Two of these side plates join a telescopic boom's outer tube to its pivot and cylinders.

Positions are (forward, up) in mm from the pivot:
- Tube 140 wide, 180 high, centre 205 up, from −340 to 1,040; the plate lies on its side.
- Pivot pin 50 mm, borne in a separate 120 mm boss plate.
- Lift pin 30 mm at (940, 10), borne in a separate boss; up to 77 kN a side.
- Telescope cylinder's pin, 25 mm, at (255, 365), borne here; 25 kN a side.
- Lifting bar 30 mm at (200, 420).
- Tail plate at −340, 10 mm thick, from 115 to 295 up.
- Control box under the tail, its top 277 below the pivot; the boom lifts to 60 degrees, but halts at 45: the last 15 take a fresh command, held down, and run at 1 degree a second with the buzzer on.
- Guide blocks on the tube's side fill 960 to 1,010, from 146 up.
- M8 threads: (130, 400, 670, 860; 118), (250, 780; 152), (205, 590; 112), (−166, −91; 235). M6: (20, 200).
- Outdoors; 240 a year, one shape for both sides.

Everything lies in one plane against the tube, so a single flat plate can carry it all: 15 mm S355, laser-cut, drilled and tapped, then welded and painted. Both sides use the same blank with every thread in it.

The outline follows the pins. Lobes of 95, 45, 48 and 42 mm radius surround the pivot, lift pin, cylinder pin and lifting bar, joined by wide hollows that keep notches out of the loaded edges. Between them the plate shrinks to a strip 80 mm high. Its lower edge hangs 20 mm below the tube, and its upper edge lies on the tube's side, so the tube's lower corner and the plate's upper edge can be fillet-welded. The six M8 threads at 118 and 112 mm go right through the plate and open within 3 mm of the tube's underside, where an unbroken lower weld would run into them. So that weld stops 15 mm short of each thread and starts again 15 mm beyond it, on both plates; the six gaps of 38 mm leave 1,122 of its 1,350 mm. At the front it steps down to 128 mm, clear of the guide blocks. The step's inner corner lies above the lift pin, where a sharp one would be a notch in a loaded edge, so it has a 20 mm radius, which ends 21 mm short of the blocks.

The pivot and lift holes are 0.5 mm over size, because the pins bear in their bosses. The 25 mm pin bears here with 25,000 / (25 × 15) = 67 MPa.

The model, in CadQuery:

```python
"""Cheek."""

import math
from math import cos, sin
import cadquery as cq

COLUMN_R = 95
BOOM_Z = 205
OUTER = (140, 180, -340, 1040)
CHEEK_T = 15
TAIL_BOTTOM = BOOM_Z - OUTER[1] / 2  # the tail stays 110 above the control box at 45 degrees of lift, and 31 at 60 (ISO 13854: 100 for a hand, 25 for a finger)
BOOM_TOP = BOOM_Z + OUTER[1] / 2
PIVOT_D = 50
LIFT_PIN = (940, 10)
LIFTING_BAR = (200, 420)
RAM_Z = 365
RAM_PIN = (255, RAM_Z)
RAM_PIN_D = 25
CHAIN_TRAY_SCREWS = [(y, 118) for y in (130, 400, 670, 860)]
HOSE_TRAY_SCREWS = [(y, 152) for y in (250, 780)]
MANUAL_SCREWS, CHEEK_CLAMP = [(205, 112), (590, 112)], (20, 200)
FILTERS = [(-190, 235), (-115, 235)]
FILTER_SCREWS = [(y + 24, z) for y, z in FILTERS]
PIN_D = 30


def contour(*circles):
    """The outline of a belt laid anticlockwise round circles (x, y, r): r 0 is a corner, and a negative r a hollow."""
    circles = [(*c, 0)[:3] for c in circles]
    runs = []
    for (ax, ay, ar), (bx, by, br) in zip(circles, circles[1:] + circles[:1]):
        turn = math.atan2(by - ay, bx - ax) + math.asin((ar - br) / math.hypot(bx - ax, by - ay))
        out = (sin(turn), -cos(turn))
        runs.append(((ax + out[0] * ar, ay + out[1] * ar), (bx + out[0] * br, by + out[1] * br)))
    outline = cq.Workplane("XY").moveTo(*runs[0][0])
    for (_, stop), (start, _) in zip(runs, runs[1:] + runs[:1]):
        outline = outline.lineTo(*stop)
        if math.dist(stop, start) > 1e-6:
            outline = outline.tangentArcPoint(start, relative=False)
    return outline.close()


tail = OUTER[2]
plate = (
    contour((tail, TAIL_BOTTOM), (0, 0, COLUMN_R), (215, -25, -120), (820, 35, -60), (*LIFT_PIN, 45), (1010, 95), (1010, 128), (939, 148, -20), (890, 175), (400, 235, -60), (*RAM_PIN, 48), (*LIFTING_BAR, 42), (80, 345, -50), (tail, BOOM_TOP))
    .extrude(CHEEK_T)
    .faces(">Z").workplane(origin=(0, 0, 0))
    .pushPoints([(0, 0)]).hole(PIVOT_D + 0.5)  # these two pins bear in their bosses
    .pushPoints([LIFT_PIN]).hole(PIN_D + 0.5)
    .pushPoints([RAM_PIN]).hole(RAM_PIN_D)
    .pushPoints([LIFTING_BAR]).hole(30.4)
    .pushPoints(CHAIN_TRAY_SCREWS + HOSE_TRAY_SCREWS + MANUAL_SCREWS + FILTER_SCREWS).hole(8)  # the lower weld stops 15 short of those at 118 and 112
    .pushPoints([CHEEK_CLAMP]).hole(6)
)

result = plate
```
